Two wheels on one side of a pipe crawler are coupled by a row of equal gears at 22 mm centres, and this is the gear on each wheel axle; the idlers between will take over its tooth form. Its seat on the axle is 9.92 mm in diameter with one flat 4.16 mm from the centre, between a 12 mm collar and, 4.08 mm further out, the 15 mm flange of a plastic bush that takes the axle's thrust from the gear's face. It turns at 60 rpm in grease, in a pocket 24.8 mm high, and must pass 0.76 N m at the motor's peak. 800 a year.

Equal gears at 22 mm centres have a 22 mm pitch circle. Module 1 gives 22 teeth, enough to avoid undercut at 20°, and a tip circle of 24 mm that clears the pocket by 0.4 mm.

The peak torque puts 0.76 / 0.011 = 69 N on a tooth. At 4 mm width that is roughly 69 / (4 × 1 × 0.33) = 52 MPa in bending. I choose 16MnCr5, hobbed and case-hardened, for wear of the flanks more than for strength.

The bore is 10 mm with its flat at 4.2 mm, so 0.04 mm is left all round for retaining compound. The flat carries the torque, and no set screw can come loose in a closed pocket. A chamfer of 0.3 mm on the collar's side eases it onto the seat. Both faces are ground: one sits against the collar, the other runs on the plastic flange.

The part in FreeCAD (millimetres):

```python
"""Axle gear."""

import math
import FreeCAD as App
import Part
from FreeCAD import Vector

LEAD_IN = 0.3
MODULE, PRESSURE_ANGLE, BACKLASH = 1, 20, 0.08
GEAR_TEETH, GEAR_W, GEAR_BORE, GEAR_FLAT = 22, 4, 10, 4.2  # the flat is measured from the axis


def lead_in(diameter, size=LEAD_IN):
    """A 45 degree chamfer at the mouth of a bore."""
    return Part.makeCone(diameter / 2 + size, diameter / 2 - 3 * size, 4 * size)


def polar(radius, degrees):
    return Vector(radius * math.cos(math.radians(degrees)), radius * math.sin(math.radians(degrees)), 0)


def d_bore(diameter, flat, height):
    bore = Part.makeCylinder(diameter / 2, height)
    return bore.cut(Part.makeBox(diameter, diameter, height, Vector(flat, -diameter / 2, 0)))


def half_tooth(teeth, radius):
    """Half the angle, in degrees, of an involute tooth at that radius."""
    pitch_r, alpha = MODULE * teeth / 2, math.radians(PRESSURE_ANGLE)
    there = math.acos(min(1, pitch_r * math.cos(alpha) / radius))
    return math.degrees((math.pi * MODULE / 2 - BACKLASH) / (2 * pitch_r) + math.tan(alpha) - alpha - math.tan(there) + there)


def toothed(teeth, flank):
    """A gear's outline with a tooth on +x; flank is (radius, half angle) from root to tip."""
    outline = []
    for k in range(teeth):
        middle, step = k * 360 / teeth, 360 / teeth
        rising = [polar(r, middle - a) for r, a in flank]
        falling = [polar(r, middle + a) for r, a in flank]
        outline += [
            Part.LineSegment(rising[0], rising[1]),
            Part.Arc(*rising[1:]),
            Part.Arc(rising[-1], polar(flank[-1][0], middle), falling[-1]),
            Part.Arc(falling[3], falling[2], falling[1]),
            Part.LineSegment(falling[1], falling[0]),
            Part.Arc(falling[0], polar(flank[0][0], middle + step / 2), polar(flank[0][0], middle + step - flank[0][1])),
        ]
    return Part.Face(Part.Wire([curve.toShape() for curve in outline]))


def flank_radii(teeth):
    pitch_r = MODULE * teeth / 2
    return pitch_r - 1.25 * MODULE, pitch_r * math.cos(math.radians(PRESSURE_ANGLE)), pitch_r + 0.1 * MODULE, pitch_r + MODULE


def spur_outline():
    return toothed(GEAR_TEETH, [(r, half_tooth(GEAR_TEETH, r)) for r in flank_radii(GEAR_TEETH)])


gear = spur_outline().extrude(Vector(0, 0, GEAR_W))
gear = gear.cut(d_bore(GEAR_BORE, GEAR_FLAT, GEAR_W))
gear = gear.cut(lead_in(GEAR_BORE))

result = gear
Part.show(result)
```
